Under a robotic mower a plate carries the blade motor and hangs from two guide rods, in spray and wet grass; 100,000 a year. The datum is the motor's mounting face: the motor has a pilot 25 mm across and 1.5 mm high, four M4 threads on a 38 mm circle and a 10 mm shaft pointing down, sealed by an 18 × 4 mm lip seal. Two rods of 9.96 mm with M5 threads in their ends stand 59 mm to either side of the shaft. A cup over the motor has a 93 mm bore to be sealed and four screws at 45° on a 112 mm circle, which also clamp a guard from below. The blade hub turns 8.5 mm under the datum, and if the guard meets hard ground, 118 N can pass into one rod.

The plate must stay strong beside a warm motor and hold several seats in line, so it is one moulding in glass-filled PA6, 3.5 mm thick. A disc of 51 mm radius carries the motor, with arms out to the rods and the cup's screws. A rod stands about 9 mm outside the disc, where the arm is 18 mm wide: 118 × 8.8 / 37 = 28 MPa, as long as the other rod keeps the plate level; a blow at the guard's edge is to be tested.

Each rod stands in a socket 12 mm deep, so it starts square, and is pulled down by a screw from below. Round the motor a low ring, 90 mm across, holds an O-ring against the cup's bore. The motor's screws pass through small recesses, 1.2 mm deep, for O-rings of their own.

The lip seal sits in a boss under the plate, with a lead-in at its mouth. The boss ends 0.8 mm above the turning hub, which leaves little room for grass to reach the seal.

The model, in build123d:

```python
"""Carrier. The motor's shaft lies on the Z axis, z points up, and the motor's mounting face, the datum, is at z = 65.5."""

import math
from build123d import *

DRAFT = 0.7
CLEAR = 4.6
LEAD_IN = 0.8
SPINDLE_D = 10
CARRIER_Z = 62
BLADE_MOTOR_Z = 65.5
BLADE_MOTOR_PCD = 38
CUP_R = 50
CUP_PCD = 112
ROD_X = 59
ROD_D = 10


def slope(degrees=DRAFT):
    return math.tan(math.radians(degrees))


def polar(r, degrees, centre=(0, 0)):
    return (centre[0] + r * math.cos(math.radians(degrees)), centre[1] + r * math.sin(math.radians(degrees)))


def post(at, z0, z1, d, draft=DRAFT):
    """A round pin, d across at z0, that narrows toward z1; a negative draft widens it."""
    way = Plane((at[0], at[1], z0), x_dir=(1, 0, 0), z_dir=(0, 0, z1 - z0))
    high = abs(z1 - z0)
    return Solid.make_cone(d / 2, d / 2 - high * slope(draft), high, way) if draft else Solid.make_cylinder(d / 2, high, way)


def bore_for(at, mouth, floor, d):
    """A straight seat for a seal or a bush, with a lead-in at its mouth."""
    return post(at, mouth, floor, d, 0).fuse(post(at, mouth, mouth + math.copysign(LEAD_IN, floor - mouth), d + 2 * LEAD_IN * slope(30), 30))


def legs(corners):
    """The directions in which an outline reaches and leaves each of its corners."""
    ways = [(Vector(b[:2]) - Vector(a[:2])).normalized() for a, b in zip(corners, [*corners[1:], corners[0]])]
    return [(ways[k - 1], ways[k]) for k in range(len(ways))]


def grown(corners, grow):
    """Corners (x, y, radius), moved outward by grow."""
    hand = math.copysign(1, sum(Vector(corners[k - 1][:2]).cross(Vector(c[:2])).Z for k, c in enumerate(corners)))
    moved = []
    for corner, (a, b) in zip(corners, legs(corners)):
        tip = Vector(corner[:2]) + Vector(a.Y + b.Y, -a.X - b.X) * (hand * grow / (1 + a.dot(b)))
        moved.append((tip.X, tip.Y, max(corner[2] + grow * math.copysign(1, a.cross(b).Z * hand), 0.4) if len(corner) > 2 and corner[2] else 0))
    return moved


def outline(corners, grow=0.0, z=0.0):
    """A wire through corners (x, y, radius), moved outward by grow."""
    bends, count = [], len(corners)
    for (x, y, r), (a, b) in zip(grown(corners, grow), legs(corners)):
        tip, half = Vector(x, y, z), math.radians(a.get_angle(b)) / 2
        bends.append((tip - a * (r * math.tan(half)), tip + (b - a).normalized() * (r / math.cos(half) - r), tip + b * (r * math.tan(half)), r))
    edges = []
    for k, (start, middle, end, r) in enumerate(bends):
        if r:
            edges.append(Edge.make_three_point_arc(start, middle, end))
        following = bends[(k + 1) % count][0]
        assert (following - end).dot(legs(corners)[k][1]) > 0, f"the radii at {corners[k]} overlap"
        edges.append(Edge.make_line(end, following))
    return Wire(edges)


def section(corners):
    """A half section (radius, z, corner radius) to revolve about Z."""
    return Plane.XZ * Face(outline(corners))


CUP_SCREWS = [polar(CUP_PCD / 2, angle) for angle in range(45, 360, 90)]
BLADE_MOTOR_SCREWS = [polar(BLADE_MOTOR_PCD / 2, angle) for angle in range(45, 360, 90)]
ROD_ENDS = [(ROD_X, 0), (-ROD_X, 0)]
CUP_SEAL_R = CUP_R - 5

top = BLADE_MOTOR_Z
with BuildPart() as carrier:
    with BuildSketch(Plane.XY.offset(CARRIER_Z)):
        Circle(CUP_R + 1)
        SlotCenterToCenter(2 * ROD_X, 18)
        with PolarLocations(0, 2, 45, 180):
            SlotCenterToCenter(CUP_PCD, 13)
    extrude(amount=top - CARRIER_Z, taper=1)
    revolve(section([(CUP_SEAL_R - 2.5, top), (CUP_SEAL_R, top), (CUP_SEAL_R - 0.06, top + 4), (CUP_SEAL_R - 0.6, top + 4.6), (CUP_SEAL_R - 2.4, top + 4.6)]), Axis.Z)
    add([post((0, 0), CARRIER_Z, CARRIER_Z - 4.2, 23.5), *[post(p, top, top + 12, 16) for p in ROD_ENDS]])
    add([post(p, top, top + 12, ROD_D + 0.02, -0.55) for p in ROD_ENDS], mode=Mode.SUBTRACT)
    add([bore_for((0, 0), CARRIER_Z - 4.2, CARRIER_Z - 0.2, 18), post((0, 0), top - 1.6, top, 25.2, 0), *[post(p, top - 1.2, top, 7.6, 0) for p in BLADE_MOTOR_SCREWS]], mode=Mode.SUBTRACT)
    for places, d in (([(0, 0)], SPINDLE_D + 2), (ROD_ENDS, 5.3), (CUP_SCREWS, CLEAR), (BLADE_MOTOR_SCREWS, 4.3)):
        with Locations(*[(*p, top) for p in places]):
            Hole(d / 2, 5)

result = carrier.part
```
